Job: close the flank of a tracked pool robot over its drive pulley, idlers and upper track, and carry on the line of the shell. 20,000 a year, both flanks alike.

Measure x outward from the robot's centre plane, y along travel, z from the floor.
- Shell: ends at x 181 as an arch of radius 192 about y 0, z 29.
- Posts: 9 mm across, ending at x 190, at y ±80, z 166, with pilot holes for 4.2 mm screws.
- Side plate: its top edge falls from (y ±56, z 99) to (±176, 81). Between y ±53 it has a flat at x 229, with a pilot hole at y 0, z 67.
- Track on the roller pulleys: radius 38 about y ±172, z 54.
- Idlers: 52 mm across their flanges, at y ±65, z 133.
- Moving parts and their screws reach x 211.

The side plate's bosses at x 245 must touch a pool wall first. Sun, chlorine; water must pass in and out.

Sun and chlorine settle on ASA, moulded with a 3 mm wall. The rim follows the shell's 192 mm arch. The face is curved to a 390 mm radius and is furthest out at x 236, so the bosses at 245 meet the wall before it does.

The lower edge is notched to clear the side plate's arms. Between the notches a tongue runs down over the plate's flat, and a boss bridges the 4 mm from its inner face to x 229 for the lowest screw.

At each post a deep well plugs 2 mm over the post's end and so locates the cover. The screw's head sits on a 3 mm floor at the bottom.

Five fanned ribs thicken the face and die out at their ends. Seven drafted holes, 3.4 to 3.9 mm across in the wall, pass water. A shallow groove follows the arched edge.

The part in CadQuery (millimetres):

```python
"""Side cover, drawn from the side: the program's x, y, z are the robot's y (along travel), z (up) and x (outward)."""

import math
import cadquery as cq

WALL = 3
DRAFT, PIN_DRAFT = 1, 0.6
BOSS_D = 9
CLEAR_D = 4.6
WELL_D, POST_SOCKET = 9.4, 2  # bore of a screw well at its floor; how far a post plugs into a well's foot
ARCH_R = 192
ARCH_Z = 29
SHELL_X = 181
FACE_R, FACE_X, FACE_Z, COVER_EDGE_R = 390, 236, 60, 4.5
COVER_EDGE = [(50, 32), (51, 100), (58, 112), (120, 92), (156, 152), (156, 230)]
COVER_RIBS = [((0, 211), (0, 116)), ((56, 199), (36, 117)), ((101, 180), (73, 124))]
RIDGE_SUNK, RIDGE_RADII = 3, (2.5, 4.7, 4.6, 4.2, 2.5)
COVER_VENTS, VENT_D = [(0, 104), (59, 149), (80, 198), (140, 150)], 4
COVER_SCREW, TONGUE_SCREW_Z = (80, 166), 67
COVER_LINE_R, COVER_LINE_W, COVER_LINE_DEEP = 184, 1.6, 0.6  # the groove inside the arched edge
PLATE_STEP = 229
POST_END = 190
SIGNS = (1, -1)


def slope(degrees):
    return math.tan(math.radians(degrees))


def peg(d, z0, z1, draft, at=(0, 0)):
    """A round body or hole: d across at z0, narrowing by its draft toward z1."""
    high = abs(z1 - z0)
    cone = cq.Solid.makeCone(d / 2, d / 2 - high * slope(draft), high, cq.Vector(*at, z0), cq.Vector(0, 0, z1 - z0))
    return cq.Workplane(obj=cone)


def prism(points, z0, z1, draft):
    """A polygon, given anticlockwise at z0, that narrows by its draft toward z1."""
    shrink, top = abs(z1 - z0) * slope(draft), []
    for a, b, c in zip(points[-1:] + points, points, points[1:] + points[:1]):
        m, n = (cq.Vector(p[1] - q[1], q[0] - p[0], 0).normalized() for p, q in ((a, b), (b, c)))
        top.append(cq.Vector(*b, z1) + (m + n) * (shrink / (1 + m.dot(n))))
    low = [cq.Vector(*p, z0) for p in points]
    sides = [[low[k - 1], low[k], top[k], top[k - 1]] for k in range(len(low))]
    faces = [cq.Face.makeFromWires(cq.Wire.makePolygon(loop, close=True)) for loop in [low, top, *sides]]
    return cq.Workplane(obj=cq.Solid.makeSolid(cq.Shell.makeShell(faces)))


def turned(points, at=(0, 0), arc=360):
    """A body of revolution about z from its (radius, z) outline."""
    return cq.Workplane("XZ", origin=(*at, 0)).polyline(points).close().revolve(arc, (0, 0, 0), (0, 1, 0))


def both(points):
    """Points and their mirror images across the first axis' zero."""
    return points + [(-a, b) for a, b in points[::-1] if a]


def face_x(z):
    """Where the side cover's curved face lies at height z."""
    return FACE_X - FACE_R + math.sqrt(FACE_R**2 - (z - FACE_Z) ** 2)


def face_drum(inward):
    """The lying cylinder whose top is the curved face."""
    return cq.Workplane("YZ", origin=(-220, FACE_Z, FACE_X - FACE_R)).circle(FACE_R - inward).extrude(440)


def cover_body(inward):
    band = peg(2 * (ARCH_R - inward), SHELL_X - bool(inward), FACE_X + 5, DRAFT, (0, ARCH_Z))
    upper = cq.Workplane("XY").box(400, 305 - ARCH_Z, 300, centered=(True, False, False)).translate((0, ARCH_Z - 5, 0))
    body = band.intersect(face_drum(inward), clean=False).intersect(upper, clean=False)
    return body.edges("%BSPLINE").fillet(COVER_EDGE_R - inward)


def ridge(top, foot):
    """One of the fanned ribs: a spindle that lies mostly sunk in the face."""
    rings, way = [], cq.Vector(*foot, 0) - cq.Vector(*top, 0)
    for r, share in zip(RIDGE_RADII, (0, 0.14, 0.4, 0.7, 1)):
        y, z, _ = (cq.Vector(*top, 0) + way * share).toTuple()
        plane = cq.Plane(origin=(y, z, face_x(z) - RIDGE_SUNK), xDir=(0, 0, -1), normal=way.toTuple())
        rings.append(cq.Workplane(plane).circle(r).val())
    return cq.Workplane(obj=cq.Solid.makeLoft(rings))


def screw_well(at, mouth):
    """A deep tube that plugs on to a post of the chassis, and its bore down to the screw's seat."""
    tube = peg(WELL_D + 4.4, POST_END - POST_SOCKET, mouth, -PIN_DRAFT, at)
    foot, seat = POST_END - POST_SOCKET, POST_END + WALL
    bore = turned([(0, foot), (BOSS_D / 2 + 0.6, foot), (BOSS_D / 2 + 0.15, POST_END), (CLEAR_D / 2, POST_END), (CLEAR_D / 2, seat), (WELL_D / 2, seat),
                   (WELL_D / 2 + 60 * slope(PIN_DRAFT), seat + 60), (0, seat + 60)], at)
    return tube, bore


def cover_line():
    """The groove that follows the arched edge."""
    flare, low = 30 * slope(DRAFT), face_x(ARCH_Z + COVER_LINE_R) - 2
    ring = [(COVER_LINE_R - COVER_LINE_W / 2, low), (COVER_LINE_R + COVER_LINE_W / 2, low), (COVER_LINE_R + COVER_LINE_W / 2 + flare, low + 30),
            (COVER_LINE_R - COVER_LINE_W / 2 - flare, low + 30)]
    groove = turned(ring, arc=90).rotate((0, 0, 0), (0, 0, 1), 45).translate((0, ARCH_Z, 0))
    return groove.cut(face_drum(COVER_LINE_DEEP))


cover = cover_body(0)
for top, foot in COVER_RIBS:
    for side in SIGNS[:1 + bool(top[0])]:
        cover = cover.union(ridge((side * top[0], top[1]), (side * foot[0], foot[1])))
cover = cover.cut(cover_body(WALL))
cover = cover.intersect(prism(both(COVER_EDGE), SHELL_X - 1, FACE_X + 5, PIN_DRAFT))
cover = cover.cut(cover_line())
for at in both([COVER_SCREW]):
    tube, bore = screw_well(at, FACE_X)
    cover = cover.union(tube.intersect(cover_body(WALL / 2))).cut(bore)
for at in both(COVER_VENTS):
    cover = cover.cut(peg(VENT_D, FACE_X + 1, SHELL_X + 14, PIN_DRAFT, at))
cover = (
    cover.union(peg(WELL_D + 4, PLATE_STEP, FACE_X - 1, -3, (0, TONGUE_SCREW_Z)))
    .cut(peg(WELL_D - 0.8, PLATE_STEP + WALL, FACE_X + 1, -3, (0, TONGUE_SCREW_Z)))
    .cut(cq.Workplane("XY", origin=(0, TONGUE_SCREW_Z, PLATE_STEP)).circle(CLEAR_D / 2).extrude(FACE_X - PLATE_STEP))
)

result = cover
```
